A handler's tools hang on two short round bars, and each bar is held by a pair of these uprights, so 1,200 a year. The tool's 25 mm hook plate drops between the two uprights of a pair.

From the carrier's pivot pin:
- bar, 50 mm across: 128 mm forward, 207 mm up;
- locking pin, 30 mm across, which slides through: 193 mm forward, 108 mm down;
- crosswise box beam that carries the upright: front face 153 mm forward, rear face 73 mm forward, top 53 mm down, underside 233 mm down;
- tool frame: its rear face is 268 mm forward, and nothing may touch it.

With a 3,000 kg pallet each upright takes 17 kN forward and 7.5 kN down at the bar.

Bar, pin and beam all lie in one plane, so a 15 mm S355 plate does the job, laser-cut with both holes.

The plate has a step that fits over the front upper edge of the beam. It stands on the top face and runs down the whole front face, so two welds at right angles share the pull. The outline wraps round the holes, with a radius of 55 mm at the bar and 45 mm at the pin, leaving about 30 mm of steel beside each. It reaches 238 mm forward, 30 mm short of the tool frame.

Bending is greatest at the top of the beam, 260 mm below the bar. The plate is 156 mm wide there, so 17,000 x 260 / (15 x 156² / 6) gives 73 MPa. That leaves plenty for a pallet carried off centre.

The bar's hole is 50.2 mm, a close fit for welding. The pin's is 30.5 mm, so that it still slides when dirty.

The part in CadQuery (millimetres):

```python
"""Carrier tower."""

from math import acos, atan2, cos, degrees, dist, radians, sin
import cadquery as cq

CARRIER_FRONT = -153
CARRIER_BACK = -73
CARRIER_LOW = -233
CARRIER_TOP = -53
HOOK_BAR_D = 50
TOWER_T = 15
HOOK_BAR, LOCK = (CARRIER_FRONT + HOOK_BAR_D / 2, 207), (-193, -108)
LOCK_D = 30
SLIP = 0.5
WELD_FIT = 0.2


def swung(point, angle, about=(0, 0)):
    x, y, a = point[0] - about[0], point[1] - about[1], radians(angle)
    return about[0] + x * cos(a) - y * sin(a), about[1] + x * sin(a) + y * cos(a)


def bearing(a, b):
    return degrees(atan2(b[1] - a[1], b[0] - a[0]))


def wrap(plane, *discs):
    """The outline that runs anticlockwise round discs (x, y, r); r = 0 is a corner, a negative r a hollow."""
    ends = []
    for a, b in zip(discs, discs[1:] + discs[:1]):
        turn = bearing(a, b) - degrees(acos((a[2] - b[2]) / dist(a[:2], b[:2])))
        ends.append([swung((x + r, y), turn, (x, y)) for x, y, r in (a, b)] + [turn])
    outline = cq.Workplane(plane).moveTo(*ends[-1][1])
    for k, (x, y, r) in enumerate(discs):
        (_, come, before), (go, reach, after) = ends[k - 1], ends[k]
        if r:
            sweep_by = (after - before) % 360 - 360 * (r < 0)
            outline = outline.threePointArc(swung(come, sweep_by / 2, (x, y)), go)
        outline = outline.lineTo(*reach)
    return outline.close()


shape = wrap(
    "XZ",
    (*HOOK_BAR, 55),
    (*LOCK, 45),
    (LOCK[0] - 35, CARRIER_LOW + 10, 10),
    (CARRIER_FRONT, CARRIER_LOW, 0),
    (CARRIER_FRONT, CARRIER_TOP, 0),
    (CARRIER_BACK, CARRIER_TOP, 0),
)

result = (
    shape
    .moveTo(*HOOK_BAR).circle((HOOK_BAR_D + WELD_FIT) / 2)
    .moveTo(*LOCK).circle((LOCK_D + SLIP) / 2)
    .extrude(TOWER_T / 2, both=True)
)
```
